A 0.6 mm pull cord leaves a forearm-worn drive unit on its way to the wearer's thumb. We need the fitting through which it leaves.

Take the housing's outer face as zero, with the cord's way out as positive. The housing offers a drilled bore of 5.4 mm, square to that face. From inside comes a PTFE tube, 3 mm outside and 2 mm inside, which must end at +3.0 mm and be stopped there. At the mouth sits a ceramic eyelet with a body 3.6 mm in diameter and 3.2 mm long, under a 4.8 mm flange.

The cord pulls with 27 N, at worst 32 N, and swings to all sides as the hand moves. It may touch only the tube and the eyelet. The fitting sits close to the wrist and sleeves, so it mustn't scratch or snag. 200 pieces a year, used dry and indoors.

Everything here is round about one axis and needs press fits, so the fitting is turned from acetal bar, with half of the ball in each of two set-ups.

The stem is 5.5 mm for the 5.4 mm bore and 4.5 mm long. A 6.5 mm shoulder stops it at the housing's face, so the cord can't push it in.

Outside, an 8 mm ball leaves no sharp corner for skin or cloth to catch on. It is cut off at 7.6 mm, where a flat 5 mm across carries the eyelet's flange.

The bore has three steps. From the rear a 2.9 mm seat grips the tube and ends at +3.0 mm. From the mouth a 3.5 mm seat, 3.3 mm deep, grips the eyelet. Between them a 2.2 mm neck stops the tube, and is wider than its 2 mm bore, so the cord stays off the acetal. The stem keeps a 1.3 mm wall round the tube.

The model, in FreeCAD:

```python
"""Thumb outlet."""

import math
import FreeCAD as App
import Part
from FreeCAD import Vector

WIDE_EYE = (1.5, 3.6, 3.2, 4.8)
OUTLET_LINER = 3, 2, 20  # PTFE tube: outside, inside, length
PRESS = 0.1
THUMB_OUTLET_POSE = (2, 0, 46), 4.5, 16, 0
STEM_D = 5.5
STEM_L = 4.5
BALL_D = 8
BALL_AT = 4.5
WINCH_X = -13.2
LINER_SUNK = 1.1


def pose(at, yaw=0, pitch=0, roll=0):
    return App.Placement(Vector(*at), App.Rotation(yaw, pitch, roll))


def way(place, *along):
    return place.Rotation.multVec(Vector(*along))


ACROSS = App.Placement(Vector(), App.Rotation(Vector(1, 1, 1), 120))  # a frame whose Z runs along the limb
THUMB_OUTLET = pose(*THUMB_OUTLET_POSE) * ACROSS


def liner_end(outlet):
    """Where along an outlet's axis its liner's inner end lies, inside the drive unit."""
    return (WINCH_X - LINER_SUNK - outlet.Base.x) / way(outlet, 0, 0, 1).x


def outlet_bore(outlet, tip):
    """From the tip inward: the ceramic eyelet's seat, a neck that stops the liner, and the liner's seat."""
    eye, floor, seat = (WIDE_EYE[1] - PRESS) / 2, tip - WIDE_EYE[2] - 0.1, (OUTLET_LINER[0] - PRESS) / 2
    stop = liner_end(outlet) + OUTLET_LINER[2]
    return [(eye + 0.15, tip), (eye, tip - 0.15), (eye, floor), (1.1, floor - 0.4), (1.1, stop + 0.2), (seat, stop), (seat, -STEM_L)]


STEM = [(STEM_D / 2 - 0.3, -STEM_L), (STEM_D / 2, -STEM_L + 0.3), (STEM_D / 2, 0)]
BALL_MOUTH = 2.5
BALL_TIP = BALL_AT + math.sqrt(BALL_D ** 2 / 4 - BALL_MOUTH ** 2)
NECK_R = STEM_D / 2 + 0.5
BALL_FOOT = BALL_AT - math.sqrt(BALL_D ** 2 / 4 - NECK_R ** 2)

points = [(BALL_MOUTH, BALL_TIP), *outlet_bore(THUMB_OUTLET, BALL_TIP), *STEM, (NECK_R, 0), (NECK_R, BALL_FOOT)]
points = [Vector(r, 0, z) for r, z in points]
ball = Part.Arc(points[-1], Vector(BALL_D / 2, 0, BALL_AT), points[0]).toShape()
profile = Part.Face(Part.Wire(Part.makePolygon(points).Edges + [ball]))
outlet = profile.revolve(Vector(0, 0, 0), Vector(0, 0, 1), 360)

result = outlet
Part.show(result)
```
